- Clamps the outer bead of a foam-filled tyre onto a plastic rim, and lets a hire crew change the tyre.
- Datum: the rim's flat outer face, on the wheel's axis. The ring rests on this face, a land from 53.2 to 56.5 mm radius with a 4.8 mm boss round each pilot hole, which reaches in to 50.4 mm.
- The bead lies just outside that seat, from 56.5 to 60 mm radius. Free, it stands 0.7 mm proud of the face and must end flush with it.
- The rubber pushes back with roughly 1 MPa, about 1.3 kN in all.
- The rim has ten pilot holes for 2.2 mm tapping screws, evenly spaced at 52.8 mm radius.
- The rim's dish inside 49 mm radius stays open.
- Scrapes along kerbs; sand and water. 800 a year.

The ring has to stay flat between screws while rubber pushes on its edge. Ten screws share 1.3 kN, about 130 N each, or up to 420 N with the leverage of a bead that lies outside their circle (7.85 mm from the bosses' inner edge, against the screw's 2.4 mm), and stand only 33 mm apart. That lets a plastic ring do the job, and at 800 a year one simple mould is worth having. I use nylon with 30% glass, for stiffness and for tolerance of knocks.

It is 120 mm outside, which covers the whole bead, and 98.6 mm inside, which leaves a land of 3.5 mm within the screw circle. The underside is plain and flat: it stops on the rim's face, so the bead's squeeze is set by the rim and not by the driver's hand.

The ring is 3.5 mm thick. Each screw head sinks 2 mm into a 4.6 mm pocket, away from kerbs, and bears on 1.5 mm of material. The outer edge has a 0.8 mm chamfer, and both rims taper slightly to leave the mould.

CAD program (CadQuery, mm):

```python
"""Bead ring."""

import cadquery as cq

LEAD_IN = 0.4
RING_R = 60
RING_SCREW_R = 52.8
RING_SCREWS = 10

RING_T, RING_SEAT, RING_LAND, RING_EDGE = 3.5, 1.5, 3.5, 0.8
r = RING_R
screws = RING_SCREW_R

bore = screws - RING_LAND
part = (
    cq.Workplane("XZ")
    .polyline([
        (bore, 0),
        (r, 0),
        (r - 0.05, RING_T - RING_EDGE),
        (r - RING_EDGE, RING_T),
        (bore + LEAD_IN, RING_T),
        (bore + 0.05, RING_T - LEAD_IN),
    ])
    .close()
    .revolve(360, (0, 0, 0), (0, 1, 0))
    .faces(">Z")
    .workplane(origin=(0, 0, RING_T))
    .polarArray(screws, 180 / RING_SCREWS, 360, RING_SCREWS)
    .cboreHole(2.4, 4.6, RING_T - RING_SEAT)
)

result = part
```
